A low gate closes the landing of a simulator cab. This post carries its hinges.

- The post stands on a steel floor of 5 mm plate, z = 0, with one face against the 824 wide opening. No beam lies under the post: the nearest, 150 deep, runs parallel to the closed gate and starts 30 inward of the post.
- The gate's outer face is flush with the post's outer face. Two weld-on hinges, 84 high, sit there at z = 245 and 655.
- The gate's top rail ends at z = 867; the post should finish level with it, within 5. On the rail stands a tubular hoop, its bar at z = 1057.
- A thin steel cheek plate joins the side away from the opening.
- Someone leaning on the gate's hoop may push with 1 kN, and all of it can reach this post.
- Indoor use; six a year.

The post is a cantilever with weld-on hinges, so a rectangular hollow section in S355, 60 × 40 × 4, does the whole job. It offers flat faces for hinges and cheek plate, and its 60 side lies along the push.

At 870 high it ends 3 above the gate's rail. The push of 1 kN on the hoop gives 1,057 N m at the floor. In that direction the section has a modulus of about 10,300 mm³, so the stress is about 103 MPa. The 4 mm wall also leaves enough metal under the hinge welds.

The floor plate alone does not hold this. Between post and beam a strip some 220 wide shares the load; at 5 thick its modulus is about 917 mm³, so it would see about 1,150 MPa, over three times its yield point. The landing's designer is therefore asked for a stub of hollow section 80 × 40 × 5 in S355, 90 long and with its 80 side upright, welded under the floor before the post goes on, from the beam to below the post's outer face, and its inner end welded to the beam's side; without that weld the floor plate would still have to carry the moment across the joint. It takes the moment at about 56 MPa. The stub is a piece of the landing, so the model below is the post alone; its foot stands right over the stub, and both are 40 wide.

Both ends are sawn square: the lower one is welded to the floor all round, the upper one stays open. No holes are needed. Painting comes after welding, when hinges and cheek plate are on.

The model, in FreeCAD:

```python
"""Gate post, lying along x: its foot is at x = 0, its top at x = 870, and the push acts along y.

FLOOR_Z and GATE_TOP are heights above the building's floor.
"""

import FreeCAD as App
import Part
from FreeCAD import Vector

FLOOR_Z = 3125
POST = (60, 40, 4)
GATE_TOP = 3915
GATE_CAP = (40, 80, 2)


def rounded_bar(w, h, radius, length):
    """A solid bar along x, centred on the x axis, with its four long edges rounded."""
    bar = Part.makeBox(length, w, h, Vector(0, -w / 2, -h / 2))
    long_edges = [e for e in bar.Edges if e.BoundBox.XLength > length / 2]
    return bar.makeFillet(radius, long_edges)


def beam(section, length):
    """A hollow section along x, with square ends."""
    w, h, wall = section
    outer = rounded_bar(w, h, 2 * wall, length)
    inner = rounded_bar(w - 2 * wall, h - 2 * wall, wall, length)
    return outer.cut(inner)


section = POST
length = GATE_TOP + GATE_CAP[1] - FLOOR_Z

result = beam(section, length)
Part.show(result)
```
